A hose coupling with a G1/4 male thread has to connect to the rear of an air tool running on oiled air at 6.2 bar, through a passage no narrower than the 6.5 mm one inside the tool. From the seat face on the tool's body, an M12 x 1 thread lies 3.4 to 16.5 mm deep, below a plain 12.4 mm sealing bore with a 1 mm lead-in, and the hole is 20 mm deep; outside the seat the part passes through a felt ring with a 15.5 mm hole and a cap with a 16.2 mm hole, and must keep the cap's top face from rising beyond 7 mm. Users tighten it with a spanner, and we need 6,000 a year.

Spanner, coupling thread and repeated hose changes ask for steel. It is all turning apart from the hexagon, so I use free-cutting 11SMnPb30, with the flats milled and the piece blackened.

A 15 mm shank carries the M12 x 1 thread and, near the seat, a 2.5 mm wide groove of 10 mm diameter for a 1.5 mm O-ring. Air pushes the part out with 0.62 × 121 mm² = 75 N, which the thread hardly notices. A 16 mm shoulder seats on the body, so tightening does not crush the cap.

The 24 mm hexagon starts 7 mm above the seat and traps the cap. Behind it an 18 mm round collar surrounds the G1/4 mouth. The female thread is tapped 15 mm deep, 12 of them full, and reaches into the shoulder, where 1.4 mm of wall remains. A 6.5 mm bore carries on the tool's passage at full width.

CAD program (CadQuery, mm):

```python
"""Inlet bushing. z runs outward from the shank's inner end; the seat face on the tool's body is at z = 15."""

from math import cos, radians, tan
import cadquery as cq

INLET_THREAD = 12
PASSAGE_D = 6.5
RECESS_L = 2.5
GROOVE_W = 2.5
LEAD_IN = 1
DRILL_CONE = tan(radians(31))
CAP_T = 2.8
FELT_GAP = 1.7
SHOULDER_D, INLET_SHANK, INLET_AF, INLET_RING_D = 16, 15, 24, 10
HEX_Z = INLET_SHANK + FELT_GAP + RECESS_L + CAP_T
INLET_L, INLET_LAND = HEX_Z + 12.5, INLET_SHANK - LEAD_IN
INLET_OUT = [(INLET_THREAD - 2 * 0.7, 0), (INLET_THREAD, 0.7), (INLET_THREAD, INLET_LAND - GROOVE_W),
             (INLET_RING_D, INLET_LAND - GROOVE_W), (INLET_RING_D, INLET_LAND),
             (INLET_THREAD + 0.3, INLET_LAND), (INLET_THREAD + 0.3, INLET_SHANK), (SHOULDER_D, INLET_SHANK), (SHOULDER_D, HEX_Z),
             (INLET_AF, HEX_Z), (28, HEX_Z + 0.6), (28, HEX_Z + 5.3), (INLET_AF, HEX_Z + 6.5), (18, HEX_Z + 6.5),
             (18, INLET_L - 0.2), (18 - 2 * 0.2, INLET_L)]
PIPE_D = 13.157
PIPE_DRILL = 11.8
PIPE_L = 15
PIPE_DRILL_L = 17.1
INLET_IN = [(PASSAGE_D, 0), (PASSAGE_D, INLET_L - PIPE_DRILL_L - (PIPE_DRILL - PASSAGE_D) / 2 * DRILL_CONE), (PIPE_DRILL, INLET_L - PIPE_DRILL_L),
            (PIPE_DRILL, INLET_L - PIPE_L), (PIPE_D, INLET_L - PIPE_L), (PIPE_D, INLET_L)]

turned = (
    cq.Workplane("XZ")
    .polyline([(d / 2, z) for d, z in INLET_OUT + INLET_IN[::-1]])
    .close()
    .revolve(360, (0, 0, 0), (0, 1, 0))
)

inlet = (
    cq.Workplane("XY")
    .polygon(6, INLET_AF / cos(radians(30)))
    .extrude(INLET_L)
    .intersect(turned)
)

result = inlet
```
